Where the left wing's skins are cut out for the aileron, they lose their rear edge. One part should close that edge, hinge the aileron and hold its servo.

Datum: the inboard end of the hinge line, x outward along it, y aft, z up.
- Aileron: 351 mm long, with a round nose of 11.1 mm radius inboard and 10.3 outboard, swinging 20 degrees each way.
- Hinge rod: 2 mm, 450 long, pushed in from the tip; its outer end lies at x 438, where a screw in the tip shuts it in. Bushes 3.5 x 5 mm.
- Servo: 30 x 10 x 35 mm, lug holes 39 apart; output face at x 70, y -41.5, z -6.5. It goes in from below under a 62 x 48 mm cover. Its plug needs a way of 10 x 14 mm.
- Skins: above and below, about 20 mm apart inside at the hinge.
- Ends: a spar tube that stops 22 mm inboard of the datum, and the wing tip's plug, which begins 10 mm beyond the aileron.

A stalled servo pushes with 56 N. 60 a year.

Hinge, servo and skin edge must agree to a few tenths, or the linkage binds. One printed PA12 piece settles that without a jig.

Its body fills the depth between the skins and is bonded to both, so it acts as a false spar ahead of the cut-out. A cove 0.7 mm larger in radius than the aileron's nose gives running clearance. At each end a cheek, 0.6 mm clear of the aileron, holds a bush.

The rod's inner end lies at x -12, so a 6 mm boss carries the bore on inboard of the cheek. The rod runs on over 11 mm past the gap at the aileron's end and can't slip out of its bearing; 4 mm more is left for a soft buffer. The outer cheek has a cone to lead the rod in.

The servo sits in a walled bay and is screwed down by its lugs, so the 56 N goes into bosses and not the cover. A pocket behind the case passes the plug.

CAD program (CadQuery, mm):

```python
"""Aileron frame left.

It is built in the wing's frame: the brief's datum lies at (856, 42.8, 7.6) there, and the hinge line runs outward 3.8 degrees forward of the wing's x."""

import math
import cadquery as cq

GLUE = 0.1
PILOT = 1.7  # for 2.2 mm tapping screws
ROOT_X = 135
WING = [(ROOT_X, -183, 177, 47, 0), (1225, -183, 82, 38, 0)]
CAMBER, FLAT_FROM, EDGE = 0.042, 0.17, 0.6  # shares of the chord; half the trailing edge
WING_WALL = 0.9
REAR_SPAR_END = 834
HINGE_D, CHEEK, COVE_GAP, END_GAP = 2, 7, 0.7, 0.6
ROD_OUT = 438  # the end by which the hinge rod comes out, at the wing tip
ROD_L = 450
ROD_BUFFER = 4
DIMPLE = 5  # the width of the rod's lead-in cone
BUSH, BUSH_L = 3.5, 5
LINK = 42
SERVO = (35, 30, 10, 8)  # along its output, length, thickness, output from the end
LUGS = (39, 8, 2)  # on the servo's case: between their holes, width, thickness
PLUG_WAY = (10, 14)  # behind the case, for the plug of its lead
COVER = (62, 48, 1.5, 4)  # length, width, thickness, corner
COVER_AT, COVER_SCREWS = (-17, SERVO[3] - SERVO[1] / 2), [(27, -9), (-27, 9)]
INSIDE = WING_WALL + GLUE


def block(x0, x1, y0, y1, z0, z1):
    return cq.Workplane().box(x1 - x0, y1 - y0, z1 - z0, centered=False).translate((x0, y0, z0))


def oblong(x, y, length, width, radius, z0, z1):
    body = block(x - length / 2, x + length / 2, y - width / 2, y + width / 2, z0, z1)
    return body.edges("|Z").fillet(radius)


def upright(corners, z0, z1):
    return cq.Workplane(origin=(0, 0, z0)).polyline(corners).close().extrude(z1 - z0)


def posts(points, d, z0, z1):
    return cq.Workplane(origin=(0, 0, z0)).pushPoints(points).circle(d / 2).extrude(z1 - z0)


def bore(x0, x1, d):
    """A cylinder along the hinge line."""
    return cq.Workplane("YZ", origin=(min(x0, x1), 0, 0)).circle(d / 2).extrude(abs(x1 - x0))


def cone(x0, x1, r0, r1):
    """A cone along the hinge line."""
    return cq.Workplane().polyline([(x0, 0), (x0, r0), (x1, r1), (x1, 0)]).close().revolve(360, (0, 0, 0), (1, 0, 0))


def station(x):
    """The row of the straight-tapered wing at x."""
    share = (x - WING[0][0]) / (WING[1][0] - WING[0][0])
    return tuple(a + (b - a) * share for a, b in zip(*WING))


def foil_point(row, side, share, wall=0):
    """A point of a four-digit NACA section, on its upper (1) or lower (-1) side, one wall inside."""
    x, lead, trail, depth, lift = row

    def at(s):
        if side < 0 and FLAT_FROM < s < 1:  # the wing's underside is flat
            return at(FLAT_FROM) + (at(1) - at(FLAT_FROM)) * ((s - FLAT_FROM) / (1 - FLAT_FROM))
        half = 5 * depth * (0.2969 * s ** 0.5 - 0.126 * s - 0.3516 * s ** 2 + 0.2843 * s ** 3 - 0.1036 * s ** 4) + EDGE * s
        mean = CAMBER * (trail - lead) * (s / 0.2 - (s / 0.4) ** 2 if s < 0.4 else (0.2 + 0.8 * s - s * s) / 0.36)
        return cq.Vector(x, lead + (trail - lead) * s, lift + mean + side * half)

    if not share:
        return at(0) + cq.Vector(0, wall, 0)
    along = (at(share) - at(share - 1e-7)).normalized()
    return at(share) + cq.Vector(0, along.z, -along.y) * (side * wall)


def foil_edge(row, side, wall, last):
    points = [foil_point(row, side, last * (k / 14) ** 2, wall) for k in range(15)]
    ways = [cq.Vector(0, 0, points[1].z - points[0].z), points[-1] * 1.5 - points[-2] * 2 + points[-3] * 0.5]
    return cq.Edge.makeSpline(points, tangents=ways, parameters=list(range(15)), scale=False)


def foil_wire(row, wall):
    """A closed section; inside a wall it ends where the two sides come within a millimetre."""
    last = 1 - (2 * max(wall - EDGE, 0) + 1) / (2.3 * row[3])
    upper, lower = (foil_edge(row, side, wall, last) for side in (1, -1))
    return cq.Wire.assembleEdges([upper, cq.Edge.makeLine(upper.endPoint(), lower.endPoint()), lower])


def wing(x0, x1, wall):
    return cq.Solid.makeLoft([foil_wire(station(x), wall) for x in (x0, x1)])


# The hinge line: x along it, y aft, the linkage on the side of -z
ends = [[foil_point(station(x), side, 0.76) for side in (1, -1)] for x in (856, 1206)]
start, stop = ((upper + lower) * 0.5 for upper, lower in ends)
hinge = stop - start
FRAME = cq.Location(cq.Plane(origin=start, xDir=hinge, normal=hinge.cross(cq.Vector(0, 1, 0))))
LENGTH = hinge.Length
RADII = [(upper.z - lower.z) / 2 for upper, lower in ends]  # of the surface's nose, at its ends
SERVO_X, SERVO_Z = 70, -6.5  # the face of the servo's case, on its output's axis
SERVO_Y = -math.sqrt(LINK ** 2 - SERVO_Z ** 2)


def radius(x):
    return RADII[0] + (RADII[1] - RADII[0]) * x / LENGTH


def window(gap, z0, z1):
    return oblong(SERVO_X + COVER_AT[0], SERVO_Y + COVER_AT[1], COVER[0] + 2 * gap, COVER[1] + 2 * gap, COVER[3] + gap, z0, z1)


def make_aileron_frame_left():
    """The false spar ahead of the skins' cut-out, with the hinge cheeks and the servo's bay"""
    (depth, length, thick, out), (apart, lug_w, lug_t) = SERVO, LUGS
    floor, r, back = SERVO_Z - thick / 2, max(RADII), SERVO_X - depth
    middle = (SERVO_X - depth / 2, SERVO_Y + COVER_AT[1])
    front, tail = SERVO_Y + out - length, SERVO_Y + out
    lug_screws = [(middle[0], middle[1] + way * apart / 2) for way in (1, -1)]
    cover_screws = [(SERVO_X + COVER_AT[0] + x, middle[1] + y) for x, y in COVER_SCREWS]
    screws = [(lug_screws, 14), (cover_screws, 9)]
    rod_end = ROD_OUT - ROD_L - ROD_BUFFER
    end = LENGTH + CHEEK

    solids = [
        upright([(-CHEEK, -radius(0) - 2), (end, -radius(LENGTH) - 2), (end, 200), (-CHEEK, 200)], -40, 40),
        block(back - 1.4, SERVO_X + 7.2, front - 1.4, tail + 1.4, floor, floor + thick + 1.2),
        window(1.8, -40, floor + 1.3),
        oblong(*middle, lug_w + 3, apart + lug_w + 2, 5, floor, SERVO_Z + lug_t / 2 + 1.2),
        *(posts(points, 6, floor, floor + deep + 1) for points, deep in screws),
        *(block(x, x + 1.2, tail + 0.5, -r, -40, 40) for x in (back - 1.4, SERVO_X + 6)),
        bore(rod_end - 1.2, rod_end + 20, 6),  # the rod's far end lies deep in this boss
    ]

    x0, x1 = -END_GAP, LENGTH + END_GAP
    holes = [
        # the cut-out in the panel, seen from above; the skins overhang the surface's nose
        upright([(x0, -0.65 * radius(x0) - 0.5), (x1, -0.65 * radius(x1) - 0.5), (x1, 150), (x0, 150)], -50, 50),
        cone(x0, x1, RADII[0] + COVE_GAP, RADII[1] + COVE_GAP),
        window(0.3, -50, floor),
        block(back - 0.2, SERVO_X + 0.2, front - 0.2, tail + 0.2, floor - 1, floor + thick + 0.2),
        # the servo is screwed down by its lugs
        oblong(*middle, lug_w + 0.6, apart + lug_w - 0.4, 3.5, floor - 1, SERVO_Z + lug_t / 2),
        block(SERVO_X, SERVO_X + 6, SERVO_Y - out, SERVO_Y + out, floor - 1, floor + thick - 0.5),
        block(back - PLUG_WAY[0], back + 1, front, front + PLUG_WAY[1], floor - 1, floor + thick - 0.5),
        *(posts(points, PILOT, floor - 1, floor + deep) for points, deep in screws),
        # the seats of the bushes, in the cheeks
        bore(x0 - BUSH_L, x0 + 0.3, BUSH + GLUE),
        bore(x1 - 0.3, x1 + BUSH_L, BUSH + GLUE),
        bore(rod_end, ROD_OUT + 1, HINGE_D + 2 * GLUE),
        cone(end - 2, end + 0.1, HINGE_D / 2, DIMPLE / 2),  # a lead-in for the rod
    ]

    inside = cq.Workplane(obj=wing(REAR_SPAR_END, WING[1][0], INSIDE).moved(FRAME.inverse))
    spar = solids[0].intersect(inside)
    for shape in solids[1:]:
        spar = spar.union(shape.intersect(inside))
    for hole in holes:
        spar = spar.cut(hole)
    return cq.Workplane(obj=spar.val().moved(FRAME))


result = make_aileron_frame_left()
```
